Requirements for the end stop of a hinge pin in a crane's wrist:

- The pin is Ø30 and runs through a bored eye of Ø30.1 in a steel cheek.
- Its end stands 2 mm out of the cheek and has an M10 thread in its centre.
- The stop is held by an M10 × 25 hexagon bolt with thread lock and keeps the pin from sliding back through the eye.
- It must not clamp the cheek, which is a welded part and may be slightly out of square.
- It comes off whenever the pin is drawn for service.
- Wet, dirty surroundings; hands and hoses come near it.

The crane has two such places, so 120 are needed a year.

A plain disc does this: it sits on the pin's end and overlaps the eye. At Ø44 it covers the cheek by 7 mm all round, so the pin can't slip through even if the disc sits off centre.

Because the pin stands out 2 mm, the bolt pulls the disc against the pin and not against the cheek. That gap stays open and absorbs a cheek that isn't quite square.

The disc is 7 mm thick, which leaves 18 mm of the bolt for the pin's thread. The hole is 11 mm, the usual clearance for M10. The outer edge has a 1.5 mm chamfer for hands and hoses. It is turned from S355 bar in one clamping and parted off, then powder coated. The coat under the bolt's head can settle and slacken so short a grip, so it is the thread lock that keeps the bolt in; it is renewed each time the disc comes off.

CAD program (CadQuery, mm):

```python
"""Small cap."""

import cadquery as cq

CLEAR = {3: 3.4, 4: 4.5, 6: 6.6, 8: 9, 10: 11, 12: 13.5, 16: 17.5, 20: 22}
CAPS = {"Large": (100, 10, 16), "Medium": (72, 8, 12), "Small": (44, 7, 10)}  # diameter, thickness, bolt


def cap(d, t, thread):
    return (
        cq.Workplane("XY")
        .circle(d / 2)
        .circle(CLEAR[thread] / 2)
        .extrude(t)
        .faces(">Z")
        .edges(cq.selectors.RadiusNthSelector(-1))
        .chamfer(1.5)
    )


result = cap(*CAPS["Small"])
```
